A driver's gear lever, through two cables, lifts and turns this upright shaft, which passes through the aluminium cover of a gearbox. Heights are from the cover's joint face. The cover guides the shaft in a 14 mm bore from −10.4 to 18 mm, and a 14 mm lip seal sits above it to 22 mm. Inside, a finger's hub at −45 to −30.5 mm has to turn with the shaft. An interlock, bored 14 mm, has ears above and below that hub, the lower one ending at −51.1 mm, and must be free to turn on it. Outside, a collar bored 14 mm from 29 to 42 mm is fixed to the shaft, and a lever plate above it ends at 48 mm. The shaft rises 14 mm, drops 7 mm, turns 23° each way and carries 9.4 Nm. 200,000 a year.

The cover, the interlock and the collar are all bored 14 mm, so the shaft is one plain rod of 13.95 mm, 99.1 mm long, from the interlock's lower ear to the top of the lever plate. The 0.05 mm of play lets it slide and turn in the cover. With no steps, it can be ground in one pass, and parts go on from either end over 1 mm chamfers.

The seal's lip and the sliding bores call for a hard, smooth surface. The shaft is 16MnCr5, turned, drilled while soft, carburised and ground.

Two 5 mm cross holes, at −38 and 35 mm, take spring pins for the finger and the collar. Each pin is sheared at both sides of the shaft by 9.4/0.014 = 670 N. The holes lie square to each other and leave 4.5 mm of steel on either side. The seal's lip, from whichever end it goes on, slides over one of their mouths, and a sharp edge there can cut it. The mouths therefore have 0.5 mm rounded edges, cut while the steel is soft and brushed smooth after grinding.

CAD program (FreeCAD, mm):

```python
"""Selector shaft, upright along Z. The cover's joint face is at z = 102."""

import FreeCAD as App
import Part
from FreeCAD import Vector

END_PLAY = 0.1
RUNNING = 0.025
SELECTOR_R = 7
NEUTRAL_Z = 69
FINGER_LOW = -12
SPRING_PIN = (5, 20)
MOUTH_R = 0.5  # rounds the cross holes' mouths for the seal's lip; brushed smooth after grinding
CAM_Z = -5
EAR_T = 6
EAR_LOW = FINGER_LOW - END_PLAY - EAR_T
DRIVE_PIN_Z = 137
LEVER_Z = 144
LEVER_T = 6


def rod(r, bottom, top, edge=1):
    body = Part.makeCylinder(r, top - bottom, Vector(0, 0, bottom))
    rims = [e for e in body.Edges if isinstance(e.Curve, Part.Circle)]
    return body.makeChamfer(edge, rims)


def pin_hole(direction, z):
    start = Vector(0, 0, z) - direction * (1.5 * SELECTOR_R)
    return Part.makeCylinder(SPRING_PIN[0] / 2, 3 * SELECTOR_R, start, direction)


shaft = rod(SELECTOR_R - RUNNING, NEUTRAL_Z + EAR_LOW, LEVER_Z + LEVER_T)
shaft.rotate(Vector(0, 0, 0), Vector(0, 0, 1), 45)  # keeps the round face's seam clear of the mouths
shaft = shaft.cut(pin_hole(Vector(1, 0, 0), NEUTRAL_Z + CAM_Z))
shaft = shaft.cut(pin_hole(Vector(0, 1, 0), DRIVE_PIN_Z))
mouths = [e for e in shaft.Edges if not isinstance(e.Curve, (Part.Circle, Part.Line))]
shaft = shaft.makeFillet(MOUTH_R, mouths)

result = shaft
Part.show(result)
```
